- Carries the propeller of an underwater vehicle and joins it to the motor's coupling. One per vehicle, 20 a year.
- Distances from the motor end:
  - 0 to 11: coupling hub, bore 10, with an M4 set screw
  - 16 to 24 and 44 to 52: ball bearings 10 x 26 x 8
  - 57 to 61: lip seal for Ø10
  - 91 to 126.5: sleeve, bore 10, sealed by an O-ring
  - 121.5: cross pin Ø4, a press fit, which drives sleeve and propeller
  - 145: face on which an M6 screw and its washers clamp
- The rear bearing, seals and sleeve go on from the propeller end.
- 2,200 rpm; 1.5 N m rated, 3 N m peak; 462 N of sea pressure pushing inward at 300 m, and 34 N of propeller thrust the same way.
- The propeller end stands in salt water.

The far end of this shaft lives in the sea, so it is 316 stainless, turned, then ground where bearings and seals sit, and passivated. Torque is no problem: even at the cross hole, 3,000 N mm / (196 − 67) mm³ = 23 MPa of nominal shear.

A 13 mm collar fills the 20 mm between the bearings and passes the inward thrust, 462 + 34 = 496 N, to the forward one. The bearing seats are ground to 10.006 mm for a light press. The rest is 9.98 mm, so the rear bearing slides down the shaft and grips only at its seat.

Bare 316 is too soft under the lip seal: it has some 20 HRC or less, and a rotary lip needs at least 45, or it wears a groove and leaks. So the band from 55 to 63 mm is turned down to 9.78 mm, hard-chromed and ground back to 9.98 mm. The lip runs on 0.1 mm of chrome, well over 60 HRC, which reaches 2 mm past the seal at each end, and the rear bearing still slides over it.

Seals travel over the cross hole too, so its mouths are countersunk to 5.2 mm and the shaft is tumbled. The end has a taper 1.5 mm long for the same reason. The M6 hole stops 2.5 mm short of the cross hole. At the motor end, a flat 10 mm long takes the coupling's set screw.

The model, in CadQuery:

```python
"""Propeller shaft."""

import cadquery as cq

PIN_GRIP = 0.02
END_THREAD_FROM = 2555
PROP_BEARING = (10, 26, 8)
PROP_BEARING_SPAN = 20
SHAFT_FROM, SHAFT_TO, SHAFT_COLLAR, SHAFT_FLAT, SHAFT_FLAT_L = 2539, 2684, 13, 4, 10
DRIVE_PIN_AT = 2660.5
DRIVE_PIN_D = 4
DRIVE_PIN_SINK = 5.2  # the hole's mouths are countersunk, since the seals pass them


def turned(outside):
    """A solid turned about z, from rows of (z, diameter)."""
    points = [(0, outside[0][0]), *[(d / 2, z) for z, d in outside if d > 0], (0, outside[-1][0])]
    return cq.Workplane("XZ").polyline(points).close().revolve(360, (0, 0, 0), (0, 1, 0))


PITCH = {3: 0.5, 4: 0.7, 5: 0.8, 6: 1}


def drill_depth(d, depth):
    return depth + 3 * PITCH[d]


def tapped(d, depth):
    """A blind tapped hole from z = 0 down: the thread, then the tap drill and its point."""
    core, end = d - PITCH[d], drill_depth(d, depth)
    return turned([(-end - 0.3 * core, 0), (-end, core), (-depth, core), (-depth, d), (0, d)])


SHAFT_D, SHAFT_L = PROP_BEARING[0], SHAFT_TO - SHAFT_FROM
SHAFT_SEAT, SHAFT_LAND = SHAFT_D + 0.006, SHAFT_D - 0.02  # 10 k5 under the bearings, which slide over the rest
SEAT_FROM = END_THREAD_FROM - SHAFT_FROM
COLLAR_FROM = SEAT_FROM + PROP_BEARING[2]
COLLAR_TO = COLLAR_FROM + PROP_BEARING_SPAN
SEAT_TO = COLLAR_TO + PROP_BEARING[2]
# Finished sizes: from 55 to 63, under the lip seal, the outer 0.1 is hard chrome, ground flush with the rest
SHAFT_OUTSIDE = [(0, SHAFT_D - 1), (0.5, SHAFT_LAND), (SEAT_FROM, SHAFT_LAND), (SEAT_FROM, SHAFT_SEAT), (COLLAR_FROM, SHAFT_SEAT), (COLLAR_FROM, SHAFT_COLLAR),
                 (COLLAR_TO, SHAFT_COLLAR), (COLLAR_TO, SHAFT_SEAT), (SEAT_TO, SHAFT_SEAT), (SEAT_TO, SHAFT_LAND), (SHAFT_L - 1.5, SHAFT_LAND), (SHAFT_L, SHAFT_D - 1)]
SHAFT_TAP = 14.5

flat = cq.Workplane("XY").box(SHAFT_D, 2, 2 * SHAFT_FLAT_L).translate((0, SHAFT_FLAT + 1, 0))

# The drive pin's hole, across the shaft along y, with a 90 degree countersink at each mouth
pin_r, sink_r, mouth = (DRIVE_PIN_D - PIN_GRIP) / 2, DRIVE_PIN_SINK / 2, SHAFT_D / 2
sink_end = mouth - (sink_r - pin_r)
pin_hole = (
    cq.Workplane("XY", origin=(0, 0, DRIVE_PIN_AT - SHAFT_FROM))
    .polyline([(0, -mouth), (sink_r, -mouth), (pin_r, -sink_end), (pin_r, sink_end), (sink_r, mouth), (0, mouth)])
    .close()
    .revolve(360, (0, 0, 0), (0, 1, 0))
)

result = (
    turned(SHAFT_OUTSIDE)
    .cut(flat)
    .cut(pin_hole)
    .cut(tapped(6, SHAFT_TAP).translate((0, 0, SHAFT_L)))
)
```
